Fixed contact for a 30 A, 12 V switch; three per switch, 600,000 a year. It must also fasten a brass terminal to the underside of a brittle moulded board without the setting force cracking the board.

The board is 3 mm thick with a 4.0 mm hole. The terminal's foot below it is 1.6 mm thick with a 2.9 mm hole. The contact face has to stand 0.7 mm above the board. A moving contact with a flat 2 mm dimple lands on it 1.6 mm off the axis and wipes to 0.64 mm off, pressed with 3.6 N. Cams on the board begin 2.6 mm from the axis on both sides. It has to withstand arcs and 50,000 operations, greased.

Copper carries the current and can be cold headed from wire; 5 µm of silver keeps the contact resistance low. That silver may wear through within 50,000 operations, so life has to be tested.

The head is 5 mm across and 0.7 mm high. This keeps the dimple's centre on the head along its whole wipe and clears the cams by 0.1 mm. Its top edge is rounded to R0.2.

Below the head, a 3.8 mm body 3.125 mm long passes through the board and ends in a shoulder. The terminal is clamped against that shoulder, metal on metal, so the setting force bypasses the board, but only if the board is no thicker than the body is long. A body of exactly 3 mm has no margin: a board moulded 0.1 mm too thick is squeezed between the head and the terminal and may crack. The length is therefore held between 3.10 and 3.15 mm, for boards of 3 ± 0.1 mm. That leaves up to 0.25 mm of play. The moving contact's 3.6 N takes it up only while it presses on the head; an open contact is loose, and a push from its wire can lift the face to 0.95 mm above the board. Coming down the cams' 20° slope, the dimple then lands 0.7 mm sooner, 2.3 mm off the axis, with its centre still on the head.

The 2.8 mm tail has a 1.5 mm hollow so that it rolls over easily, to a rim 4.2 mm across and 0.7 mm thick. Around the hollow, 4.4 mm² of copper remains, or 6.8 A/mm² at 30 A.

The part in OpenSCAD (millimetres):

```openscad
// Contact rivet. The head's underside is at z = 0. The rolled rim clamps the terminal to the shoulder, metal on metal; before staking it is a tube of the same volume.

$fn = 96;

BODY_L = 3.125;     // 3.10 to 3.15, never shorter than the thickest board, 3.1
RIVET_HEAD = [5, 0.7];      // shouldered contact rivet
RIVET_BODY = 3.8;
RIVET_D = 2.8;
RIVET_R = 0.2;
RIVET_RIM = [4.2, 0.7];
RIVET_HOLLOW = [1.5, 0.3];
TERMINAL_T = 1.6;

staked = true;

grip = BODY_L + TERMINAL_T;
tail = RIVET_RIM[1] * (pow(RIVET_RIM[0], 2) - pow(RIVET_HOLLOW[0], 2))
    / (pow(RIVET_D, 2) - pow(RIVET_HOLLOW[0], 2));
eps = 0.01;

module below(z, diameter, length) {
    translate([0, 0, z - length])
        cylinder(d = diameter, h = length);
}

// Disc on z = 0 with its top edge rounded
module rounded_disc(diameter, height, r) {
    rotate_extrude()
        polygon([
            [0, 0],
            [diameter / 2, 0],
            for (a = [0 : 360 / $fn : 90])
                [diameter / 2 - r + r * cos(a), height - r + r * sin(a)],
            [0, height]
        ]);
}

difference() {
    union() {
        rounded_disc(RIVET_HEAD[0], RIVET_HEAD[1], RIVET_R);
        below(0, RIVET_BODY, BODY_L);
        below(0, RIVET_D, staked ? grip : grip + tail);
        if (staked)
            translate([0, 0, -grip])
                mirror([0, 0, 1])
                    rounded_disc(RIVET_RIM[0], RIVET_RIM[1], 2 * RIVET_R);
    }
    below(RIVET_HOLLOW[1] - grip, RIVET_HOLLOW[0], RIVET_HOLLOW[1] + tail + eps);
}
```
